A swinging arm picks a label up by vacuum, carries it into a pipe and blows it onto the wall. This part is the plate that holds the label.

Datum: the first air port in the arm's seat. "Out" is toward the arm's tip, "left" and "right" across it.
- Second air port 15.5 mm out; both 3 mm, sealed by O-rings. One brings vacuum, the other blow air; every hole must serve both.
- M4 screws through the seat: 7.7 mm out, 6 mm left and 6 mm right
- 3 mm dowels: 22 mm out, 8 mm left and 7 mm right
- Label: 40 × 40 mm, 2 g, its middle 10 mm right. It ends flush with the part's tip, 51 mm out.
- Vacuum: 0.5 bar
- A 0.3 mm film covers the face and is pierced only under the label.
- It swings at 400°/s: keep it light.

Vacuum and blow air share one set of passages, so any hole can hold and then release the label. The plate is 6061-T6, 55.5 × 46 × 8 mm, and weighs about 45 g once drilled.

Four 4.2 mm ducts run across it at 15.5 mm pitch, and one gallery joins them. All are drilled from the edges, half from each side, and their ten mouths are tapped M5 for plugs. At 8 mm thick, 1.5 mm of metal remains on either side of those threads. The two air ports open into the first and second ducts.

Twenty 1 mm holes lead from the ducts to the face. Fifteen lie under the label and hold 15 × 0.79 × 0.05 = 0.6 N, thirty times its weight. The film shuts the rest.

Screw threads and dowel holes sit between the ducts. The M4 threads go right through, for full length, and the film covers their ends.

The part in build123d (millimetres):

```python
"""Pad. Blow pad: four cross ducts and a gallery, all plugged, feed the holes in its face.

The origin lies on the arm's swing axis, which is Z. The first air port is at (37, -26, -40);
out is +X, left is +Z, and the label's face looks to -Y.
"""

import math
from collections import namedtuple
from build123d import *

PAD_X = (32.5, 88)
PAD_TOP = -26
PAD_T = 8
PAD_Z = (-73, -27)
PAD_MID = sum(PAD_Z) / 2
DUCTS, PAD_GALLERY, PAD_INLET = [37 + 15.5 * k for k in range(4)], -62, -40
SUCTION = [(x, PAD_MID + 8 * k) for x in DUCTS for k in range(-2, 3)]
SUCTION_D = 1
PAD_PORTS, PAD_SCREWS, PAD_PINS = [(DUCTS[0], -19), (DUCTS[1], -10)], [(44.7, -34), (44.7, -46)], [(59, -32), (59, -47)]
PITCH = {2: 0.4, 2.5: 0.45, 3: 0.5, 4: 0.7, 5: 0.8, 6: 1, 7: 1, 12: 1.5, 16: 1.5}
LEAD_IN = 0.3
X, Y, Z = Vector(1, 0, 0), Vector(0, 1, 0), Vector(0, 0, 1)
CUT = Mode.SUBTRACT


def facing(at, way, x=None):
    """A place whose z points along way."""
    return Plane(Vector(at), x_dir=x, z_dir=way).location


def block(xs, ys, zs, mode=Mode.ADD):
    with Locations([(sum(xs) / 2, sum(ys) / 2, sum(zs) / 2)]):
        Box(*(abs(b - a) for a, b in (xs, ys, zs)), mode=mode)


def turned(profile, mode=Mode.ADD, start=0, sweep=360):
    """Revolves (radius, z) points about z."""
    with BuildSketch(Plane.XZ.rotated((0, 0, start))) as sketch:
        Polygon(*profile, align=None)
    revolve(sketch.sketch, Axis.Z, sweep, mode=mode)


Bore = namedtuple("Bore", "kind d at way depth through sink")


def plain(d, at, way, depth, through=True, sink=None):
    return Bore("drill", d, Vector(at), way, depth, through, sink)


def tapped(d, at, way, depth, through=False):
    return Bore("tap", d, Vector(at), way, depth, through, None)


def reamed(d, at, way, depth, through=True):
    return Bore("ream", d, Vector(at), way, depth, through, (d + 2 * LEAD_IN, 0))


def pilot(hole):
    """Diameter and depth of the drill that goes before a tap or a reamer."""
    if hole.kind == "tap":
        return round(hole.d - PITCH[hole.d], 2), hole.depth + (0 if hole.through else 2 * PITCH[hole.d])
    if hole.kind == "ream":
        return round(hole.d - 0.2, 1) if hole.d < 13 else math.floor(4 * hole.d - 0.8) / 4, hole.depth + (0 if hole.through else 1)
    return hole.d, hole.depth


def drill(holes):
    """Cuts a table of holes."""
    cutters = []
    for hole in holes:
        d, depth = pilot(hole)
        side = [(hole.d / 2, 0)]
        if hole.sink:
            r, deep = hole.sink[0] / 2, hole.sink[1]
            side = [(r, 0), (r, deep), (hole.d / 2, deep)] if deep else [(r, 0), (hole.d / 2, r - hole.d / 2)]
        side.append((hole.d / 2, hole.depth))
        if depth > hole.depth:
            side += [(d / 2, hole.depth), (d / 2, depth)]
        with BuildPart() as cutter:
            turned([(0, 0), *side, (0, depth + (0 if hole.through else 0.3 * d))])
        cutters.append(facing(hole.at, hole.way) * cutter.part)
    for way in dict.fromkeys(tuple(hole.way) for hole in holes):
        add([c for c, hole in zip(cutters, holes) if tuple(hole.way) == way], mode=CUT)


DUCT_Y = PAD_TOP - PAD_T / 2
PAD_MOUTHS = [*(((x, DUCT_Y, z), way, (PAD_Z[1] - PAD_Z[0]) / 2) for z, way in zip(PAD_Z, (Z, -Z)) for x in DUCTS),
              *(((x, DUCT_Y, PAD_GALLERY), way, (PAD_X[1] - PAD_X[0]) / 2) for x, way in zip(PAD_X, (X, -X)))]
PAD_DUCTS = [plain(4.2, at, way, deep + 0.5, False) for at, way, deep in PAD_MOUTHS]
PAD_PLUGS = [tapped(5, at, way, 5.5) for at, way, _ in PAD_MOUTHS]
PAD_HOLES = [*(plain(SUCTION_D, (x, PAD_TOP - PAD_T, z), Y, 2.5) for x, z in SUCTION),
             *(plain(3, (x, PAD_TOP, PAD_INLET), -Y, 3) for x, _ in PAD_PORTS),
             *(tapped(4, (x, PAD_TOP, z), -Y, PAD_T, True) for x, z in PAD_SCREWS),
             *(reamed(3, (x, PAD_TOP, z), -Y, 4.5, False) for x, z in PAD_PINS)]

with BuildPart() as p:
    block(PAD_X, (PAD_TOP - PAD_T, PAD_TOP), PAD_Z)
    for holes in (PAD_DUCTS, PAD_PLUGS, PAD_HOLES):
        drill(holes)

result = p.part
```
